We need the screw-out plug of a prosthetic socket's suction valve. The wearer removes it to pull the limb in, then closes it by hand; a one-way valve in its middle lets trapped air out.

Take the outer rim of the valve housing as zero, outward positive. The acetal housing has an M16 x 1.5 thread from -8.6 to -2, and above it a plain recess 16.4 mm across. Its floor is at -10.5. The rim is 24 mm across, and a nut level with it reaches 34 mm; stay within that. The bought rubber air valve snaps into a 6 mm hole and grips a length of 12 mm, with its tail 1.5 mm beyond. A 14 x 1.5 O-ring must seal plug to housing.

Expect sweat, wet fingers and daily use. 300 a year.

The plug must seal by hand and let the air valve snap in. I turn it from acetal rod: it doesn't corrode, and 300 a year don't justify a mould.

The thread runs from -7 to -2, so it stops clear of the housing's floor. Above it a 14 mm neck faces the 16.4 mm recess. That leaves 1.2 mm for the 1.5 mm cord, a squeeze of 20 %. The squeeze is radial, so it doesn't depend on how hard the wearer tightens.

The head is 22 mm across and 5 mm high, and lands on the housing's rim. From the thread's end to the head's top is 12 mm, the air valve's grip, with a reamed 6 mm hole right through.

Eight flutes, milled 1.2 mm deep with a 5 mm cutter, give wet fingers a hold. The head's top edge is rounded to 1 mm.

The model, in FreeCAD:

```python
"""Suction valve plug."""

import FreeCAD as App
import Part
from FreeCAD import Vector
from math import sqrt

# thread along the plug's z
PLUG_THREAD_D = 16
PLUG_THREAD_LOW = -7
PLUG_THREAD_HIGH = -2
PLUG_D = 22
PLUG_HEAD = 5
PLUG_FLUTES = 8
FLUTE_D = 5
FLUTE_DEEP = 1.2
AIR_VALVE_D = 6

r, head, hole = PLUG_THREAD_D / 2, PLUG_D / 2, AIR_VALVE_D / 2

# half section, with the thread's 0.9 chamfer and the head's 1 mm rounding
outline = Part.makePolygon([
    Vector(head - 1, 0, PLUG_HEAD),
    Vector(hole, 0, PLUG_HEAD),
    Vector(hole, 0, PLUG_THREAD_LOW),
    Vector(r - 0.9, 0, PLUG_THREAD_LOW),
    Vector(r, 0, PLUG_THREAD_LOW + 0.9),
    Vector(r, 0, PLUG_THREAD_HIGH),
    Vector(r - 1, 0, PLUG_THREAD_HIGH),
    Vector(r - 1, 0, 0),
    Vector(head, 0, 0),
    Vector(head, 0, PLUG_HEAD - 1),
])
rounding = Part.Arc(
    Vector(head, 0, PLUG_HEAD - 1),
    Vector(head - 1 + sqrt(0.5), 0, PLUG_HEAD - 1 + sqrt(0.5)),
    Vector(head - 1, 0, PLUG_HEAD),
).toShape()
profile = Part.Face(Part.Wire(outline.Edges + [rounding]))
plug = profile.revolve(Vector(0, 0, 0), Vector(0, 0, 1), 360)

# finger flutes
flute = Part.makeCylinder(FLUTE_D / 2, PLUG_HEAD, Vector(head + FLUTE_D / 2 - FLUTE_DEEP, 0, 0))
flutes = [flute.rotated(Vector(0, 0, 0), Vector(0, 0, 1), i * 360 / PLUG_FLUTES) for i in range(PLUG_FLUTES)]
plug = plug.cut(flutes)

result = plug.removeSplitter()
Part.show(result)
```
